Two of these blades make a rotor that turns anticlockwise, seen from above, at up to 3,500 rpm and gives 184 N. Each hangs on an 8 mm upright bolt 42 mm from the shaft, in a bush 10 mm outside and 12 mm long, and must swing by hand at least 90 degrees either way for transport. Hub and top plate leave 16 mm of height at the bolt, of which two washers and a spring take 4 mm. The hub's boss begins 19 mm from the bolt's axis. The neighbouring shaft stands 1,040 mm away. Blades work in spray and sun from -10 to 40 °C; the maker needs 800 of this hand a year.

A twisted aerofoil needed 800 times a year justifies a mould. Glass-filled nylon gives stiffness, and the eye is reamed afterwards for the bush.

The tip lies 470 mm from the shaft, which leaves 100 mm to the next disc. The pitch falls from 22 degrees at 118 mm from the shaft to 8 at the tip, and the chord is widest 150 mm out.

At full speed the blade, roughly 0.09 kg centred 0.2 m out, pulls with about 2.4 kN (0.09 x 0.2 x 367²). The neck therefore stays a full oval. Three narrow slots from below core it out, so that it cools evenly, and leave four ribs of full height. They have 1 degree of draft.

The root is 26 mm across and 12 mm high, which fills the height left for it and clears the boss by 6 mm. It is grooved from both sides, which leaves 3 mm walls and a 4 mm web.

The model, in CadQuery:

```python
"""Anticlockwise blade. The origin lies on the bolt's axis, halfway up the root; X points to the tip and Z up. The radii in BLADE_ROWS count from the shaft."""

from math import radians, tan
import cadquery as cq

BUSH_D = 10
PROP_D = 940
PIVOT_X = 42
ROOT_D = 26
ROOT_H = 12
ROOT_WALL = 3
ROOT_WEB = 4
BLADE_LAND = 1.0
BLADE_ROWS = [(PIVOT_X, 12, -12, 0, 11.5, 0), (51, 12, -12, 0, 11.5, 0), (60, 12.5, -13, 2, 11, 0), (73, 13.5, -17, 8, 9.4, 0), (92, 16, -26, 17, 6.8, 0),
              (118, 20, -37, 22, 4.9, 0), (150, 22, -44, 21, 4.6, 0),
              (195, 22, -41, 18, 4.4, 1), (250, 19, -34, 15, 4.2, 2), (310, 16, -27, 12, 3.8, 4), (370, 13, -20, 10, 3.3, 6), (420, 10, -15, 9, 2.7, 8),
              (452, 6, -13, 8, 2.2, 9), (PROP_D / 2, 1, -11, 8, 1.8, 10)]
NECK_RIB, NECK_SLOTS, SLOT_DRAFT = 5, [(4.5, 1.6, 2.2), (4.6, 1.8, 2), (5, 2.6, 1.8), (6, 4, 1), (8, 5, -2)], 1


def blade_edges(row, hand):
    """The leading and the trailing edge at one station; hand is 1 for a blade that turns anticlockwise."""
    _, lead, trail, pitch, _, droop = row
    return [(hand * y, y * tan(radians(pitch)) - droop) for y in (lead, trail)]


def chord_point(row, hand, along, rise):
    """A point at a share of the way from the leading to the trailing edge, raised by rise."""
    nose, tail = blade_edges(row, hand)
    return nose[0] + (tail[0] - nose[0]) * along, nose[1] + (tail[1] - nose[1]) * along + rise


def station(row):
    """The plane across the blade at one station."""
    return cq.Workplane("YZ", origin=(row[0] - PIVOT_X, 0, 0))


def blade_section(row, hand):
    """A nearly flat-bottomed aerofoil, with a land at both edges; toward the neck it becomes a full oval."""
    blend = min(max(row[0] - BLADE_ROWS[1][0], 0) / 60, 1)
    belly, aft = 0.5 - 0.4 * blend, 0.96 - 0.46 * blend
    land, swell = BLADE_LAND / 2, (row[4] - BLADE_LAND) / 0.75
    upper, lower = land + swell * (1 - belly), -land - swell * belly

    def at(along, rise):
        return chord_point(row, hand, along, rise)

    return (
        station(row)
        .moveTo(*at(0, land))
        .bezier([at(0.04, upper), at(aft, upper), at(1, land)], includeCurrent=True)
        .lineTo(*at(1, -land))
        .bezier([at(aft, lower), at(0.04, lower), at(0, -land)], includeCurrent=True)
        .close()
        .val()
    )


def neck_slot_section(row, slot, n, hand):
    first, width, roof = slot
    start = first + n * (width + NECK_RIB)
    front, back = [chord_point(row, hand, along / (row[1] - row[2]), roof) for along in (start, start + width)]
    flare = hand * ROOT_H * tan(radians(SLOT_DRAFT))
    return (
        station(row)
        .polyline([front, back, (back[0] - flare, back[1] - ROOT_H), (front[0] + flare, front[1] - ROOT_H)])
        .close()
        .val()
    )


def neck_slots(hand):
    return cq.Workplane("XY").newObject([
        cq.Solid.makeLoft([neck_slot_section(row, slot, n, hand) for row, slot in zip(BLADE_ROWS[1:], NECK_SLOTS)])
        for n in range(3)
    ])


hand = 1

# Blades are weighed at the tip and sorted into pairs within 0.1 %
top, rim, hub, lean = ROOT_H / 2, ROOT_D / 2, BUSH_D / 2 + ROOT_WALL, 0.1
face = [(rim - lean, top), (rim - ROOT_WALL, top), (rim - ROOT_WALL - lean, ROOT_WEB / 2), (hub + lean, ROOT_WEB / 2), (hub, top), (BUSH_D / 2, top)]
root = (
    cq.Workplane("XZ")
    .polyline([(rim, 0), *face, *[(r, -z) for r, z in face[::-1]]])
    .close()
    .revolve(360, (0, 0, 0), (0, 1, 0))
)

blade = cq.Workplane(obj=cq.Solid.makeLoft([blade_section(row, hand) for row in BLADE_ROWS]))
result = (
    blade
    .cut(neck_slots(hand))
    .cut(cq.Workplane("XY").circle(rim - ROOT_WALL / 2).extrude(ROOT_H, both=True))
    .union(root)
)
```
